We need the front case of an impact wrench. It carries the output shaft's bush, encloses a spinning hammer and holds grease. Measure forward from its joint with the gear box.

- Gear box spigot: 71.94 mm across, 9 long, with a 68 x 2 O-ring. Ahead of it the gear box runs on inside the case to 31.5, 68.8 across narrowing to 67.6.
- Four 4.8 mm screws, 33.3 sideways and 28 up and down, with 10 mm washers seated at 11.
- Hammer: 58 across, sweeping from 39 to 90.5.
- Output arms: 49 across, from 84.5 to 94.5; a 36 mm washer behind the bush, from 95 to 97.
- Bush: 28.07 across, from 97 to 121.5, pressed in from behind. An O-ring in its front end needs a wall ahead of it. The shaft is 19.96.
- Rubber nose sleeve: a 3 mm bead at 67.5 to 70.5, and four keys 5 to 6.4 wide from 72.5 to 100.5.
- The handle cover has an 8.4 mm notch underneath, in its front edge at 22.5, which reaches 45.2 below the axis.

The user pushes with 300 N. Yearly need: 60,000.

A press-fitted bush next to warm grease calls for metal, since plastic would creep and let it go. The shape is a drafted bell, so I die cast it in A380 and turn the bush seat, register, joint face and the sleeve's groove, an undercut of about 1 mm that the die could not release.

The outside tapers with the mechanism, from 84 mm at the joint to under 40 mm at the nose. The bush sits in its own tube with walls of 3 to 4 mm. A cored space separates the tube from the outer wall, which avoids a thick lump that would cast porous along most of the seat. The seat's front 7 mm lies where tube and outer wall join, in metal 6 to 10 mm thick, and turning may open pores there.

The seat is 28.0 mm, 0.07 mm under the bush, with a lead-in 0.32 mm deep and 1.2 mm long, as the tube ends 0.3 mm short of the bush. A 3 mm front wall with a hole of about 20.7 mm traps the shaft's O-ring.

The register is 72 mm across and 9.5 mm deep. Four ears, 11 mm thick, take the screws, with room cored for their heads. A groove and four tapered slots hold the sleeve, and an 8 mm lug enters the handle cover's notch.

The part in FreeCAD (millimetres):

```python
"""Hammer case.

Built about Z, which points rearward; the joint with the gear box is at Z = -11.5, and +X points down.
Names that end in _X are stations along Z.
"""

import math

import FreeCAD as App
import Part
from FreeCAD import Vector

CAST_DRAFT = 1.5
BUSH_X = -133
BUSH_L = 24.5
BUSH_R = 14
BUSH_LEAD = (0.4, 1.5)  # depth and length of the lead-in, up to the bush's rear end; the tube stops 0.3 short of that, which leaves the seat 0.32 by 1.2
JOINT_X, EAR_X, CAST_STOCK, REGISTER_R, REGISTER_L = -11.5, -22.5, 0.4, 36, 9.5
CASE_SCREWS = [(y, z) for y in (-33.3, 33.3) for z in (-28, 28)]
EAR = [(20, 34.8), (35, 33.8), (39.2, 30.5), (39.2, 25), (35, 19.5), (33, 19.5)]  # (y, z)
CASE = [(10.35, -136), (18.3, -136, 2), (23.8, -127), (30.2, -111, 10), (33.3, -104, 10), (35.3, -75.5), (36.7, -75.5), (39, -48.5), (41.4, -41), (42.2, JOINT_X + CAST_STOCK),
        (35.6, JOINT_X + CAST_STOCK), (34.7, -44), (31.8, -76), (30.1, -103, 8), (26.8, -110), (20.6, -126, 1), (17.8, -126, 1), (17, BUSH_X + BUSH_L - 0.3), (13.7, BUSH_X + BUSH_L - 0.3), (13.2, BUSH_X - 0.1), (10.45, BUSH_X - 0.1)]
BEAD_X, BEAD_W, BEAD_R = -82, 3, 33.9  # groove that keeps the sleeve on
SLEEVE_KEYS = 4

ORIGIN = Vector(0, 0, 0)
AXIS = Vector(0, 0, 1)


def turned(corners):
    """An outline (r, z) revolved about Z."""
    points = [Vector(c[0], 0, c[1]) for c in corners]
    bends = []
    for i, (r, z, *radius) in enumerate(corners):
        corner = points[i]
        if radius:
            back = (points[i - 1] - corner).normalize()
            ahead = (points[(i + 1) % len(points)] - corner).normalize()
            half = back.getAngle(ahead) / 2
            trim = radius[0] / math.tan(half)
            middle = corner + (back + ahead).normalize() * (radius[0] / math.sin(half) - radius[0])
            bends.append([corner + back * trim, middle, corner + ahead * trim])
        else:
            bends.append([corner])
    edges = []
    for bend, following in zip(bends, bends[1:] + bends[:1]):
        if len(bend) == 3:
            edges.append(Part.Arc(*bend).toShape())
        edges.append(Part.LineSegment(bend[-1], following[0]).toShape())
    return Part.Face(Part.Wire(edges)).revolve(ORIGIN, AXIS, 360)


def on_centre(corners):
    return [(0, corners[0][1]), *corners, (0, corners[-1][1])]


def drafted(outline, foot, tip, draft):
    """A convex, counter-clockwise outline (x, y) taken down from foot to tip, narrowing by the draft."""
    inset = (foot - tip) * math.tan(math.radians(draft))
    top = [Vector(x, y, foot) for x, y in outline]
    bottom = []
    for i, corner in enumerate(top):
        before = (corner - top[i - 1]).normalize()
        after = (top[(i + 1) % len(top)] - corner).normalize()
        shift = AXIS.cross(before + after) * (inset / (1 + before.dot(after)))
        bottom.append(corner + shift + Vector(0, 0, tip - foot))
    loops = [top, bottom[::-1]]
    for i in range(len(top)):
        loops.append([top[i - 1], bottom[i - 1], bottom[i], top[i]])
    faces = [Part.Face(Part.makePolygon([*loop, loop[0]])) for loop in loops]
    return Part.Solid(Part.Shell(faces))


def ears(foot, tip, draft):
    """The four screw ears, along Z."""
    ear = drafted([(z, y) for y, z in [*EAR, (22, 30.5)]], foot, tip, draft)
    pair = [ear, ear.mirror(ORIGIN, Vector(0, 1, 0))]
    return pair + [e.mirror(ORIGIN, Vector(1, 0, 0)) for e in pair]


def sleeve_keys():
    """Grooves in the case's nose, which ribs in the sleeve fill.."""
    sections = [
        Part.makePolygon(
            [
                Vector(floor, -width / 2, z),
                Vector(40, -width / 2, z),
                Vector(40, width / 2, z),
                Vector(floor, width / 2, z),
                Vector(floor, -width / 2, z),
            ]
        )
        for z, floor, width in ((-112, 31.6, 6.4), (BEAD_X - 2, 33, 5))
    ]
    groove = Part.makeLoft(sections, True, True)
    return [groove.rotated(ORIGIN, AXIS, i * 360 / SLEEVE_KEYS) for i in range(SLEEVE_KEYS)]


def case_casting():
    face = JOINT_X + CAST_STOCK
    # lug that locates the handle cover
    lug = drafted([(38, -4), (45, -4), (45, 4), (38, 4)], face, face - 26.3, CAST_DRAFT)
    nose = turned(on_centre(CASE[1:6]))
    # the barrel's seam runs through a screw, where it gets cut away
    y, z = CASE_SCREWS[-1]
    barrel = turned(on_centre(CASE[6:10])).rotated(ORIGIN, AXIS, math.degrees(math.atan2(y, z)))
    cavity = turned(on_centre(CASE[10:] + CASE[:1]))
    case = nose.fuse(barrel).cut(cavity)
    case = case.multiFuse([*ears(face, EAR_X, CAST_DRAFT), lug])
    for y, z in CASE_SCREWS:
        seat = Vector(z, y, EAR_X)
        # room for the screw heads, with the cone's seam on the open side
        room = Part.makeCone(5.2, 6.9, 54, seat, Vector(0, 0, -1))
        if z > 0:
            room = room.rotated(seat, AXIS, 180)
        case = case.cut(room)
        # cored ear holes
        case = case.cut(Part.makeCone(2.6, 3, face - EAR_X, seat, AXIS))
    for groove in sleeve_keys():
        case = case.cut(groove)
    return case


mouth = BUSH_X + BUSH_L
machining = turned(on_centre([(BUSH_R, BUSH_X), (BUSH_R, mouth - BUSH_LEAD[1]), (BUSH_R + BUSH_LEAD[0], mouth), (20, mouth), (20, JOINT_X - REGISTER_L), (REGISTER_R, JOINT_X - REGISTER_L),
                              (REGISTER_R, JOINT_X - 1.5), (REGISTER_R + 0.6, JOINT_X), (60, JOINT_X), (60, 0)]))
bead = Part.makeCylinder(40, BEAD_W, Vector(0, 0, BEAD_X)).cut(Part.makeCylinder(BEAD_R, BEAD_W, Vector(0, 0, BEAD_X)))

result = case_casting().cut(machining).cut(bead).removeSplitter()
Part.show(result)
```
